Behind a cistern, two like diagonals cross to stop a steel cabinet frame from swaying sideways. Taking the M4 screw in the rear leg as zero, each diagonal crosses the other at 417 mm, where a 2 mm rivet joins them, and ends at a second M4 screw at 537 mm. Both screws stand square to the frame's back. The wall is 14 mm behind the screws' seats on the frame, and the two diagonals, one behind the other, must fit in that space. The rear one's eyes stand on 4 mm spacers. Swaying pulls one diagonal with up to 330 N. 40,000 a year, in a damp room.

Only tension matters, since the other diagonal takes the opposite sway. A 4 mm S235 wire is enough, and two of them stack to 8 mm of the 14. The ends are pressed into eyes 1.6 mm thick and 7.8 mm wide, both flush with the same side of the wire so that they lie flat on their seats.

Beside a 4.5 mm screw hole an eye keeps 5.3 mm², which gives 62 MPa. At the crossing the wire stays round, and its 2.2 mm rivet hole leaves 4.2 mm², or 78 MPa. That is a third of yield. The eye's neck, between the screw's head and the wire, is stressed more, since the eye's middle lies 1.2 mm off the wire's axis. There 330 N bends the flat section with up to 396 Nmm, which adds 118 MPa to the 26 MPa of the plain pull. The sum is 145 MPa, or 0.6 of yield, so the wire is still enough. The piece is cut, pressed, drilled and powder coated.

The model, in CadQuery:

```python
"""Brace rod. Along x, with the crossing at the origin; both eyes are pressed flush with the side that lies on z = 0."""

from math import cos, radians, sin
import cadquery as cq

WIDTH = 640
TUBE = 20
FRAME_X = (WIDTH - TUBE) / 2
BAR_Z = 878
M4_CLEAR = 4.5
ROD_D, BRACE_Z, BRACE_ANGLE = 4, 798, 42
EYE_L, EYE_END = 13, 6.5
EYE_T, EYE_W, EYE_BLEND = 0.4 * ROD_D, 1.96 * ROD_D, 1.2 * ROD_D
RIVET_HOLE = 2.2
ROD_BELOW = FRAME_X / cos(radians(BRACE_ANGLE))
ROD_ABOVE = (BAR_Z - BRACE_Z) / sin(radians(BRACE_ANGLE))

flat, length = EYE_L - EYE_END - ROD_BELOW, ROD_BELOW + ROD_ABOVE
middle = length / 2 - ROD_BELOW

eye = cq.Workplane("XY", origin=(flat - EYE_L, 0, 0)).box(
    EYE_L, EYE_W, EYE_T, centered=(False, True, False)
)
blend = (
    cq.Workplane("YZ", origin=(flat, 0, 0))
    .moveTo(0, EYE_T / 2)
    .rect(EYE_W, EYE_T)
    .workplane(offset=EYE_BLEND)
    .moveTo(0, ROD_D / 2)
    .circle(ROD_D / 2)
    .loft()
)
wire = (
    cq.Workplane("YZ", origin=(flat + EYE_BLEND, 0, 0))
    .moveTo(0, ROD_D / 2)
    .circle(ROD_D / 2)
    .extrude(length - 2 * (EYE_L - EYE_END + EYE_BLEND))
)

rod = blend.union(eye).mirror("YZ", (middle, 0, 0), union=True).union(wire)

result = (
    rod.copyWorkplane(cq.Workplane("XY"))
    .pushPoints([(-ROD_BELOW, 0), (ROD_ABOVE, 0)])
    .circle(M4_CLEAR / 2)
    .extrude(2 * ROD_D, both=True, combine="cut")
    .pushPoints([(0, 0)])
    .circle(RIVET_HOLE / 2)
    .extrude(2 * ROD_D, both=True, combine="cut")
)
```
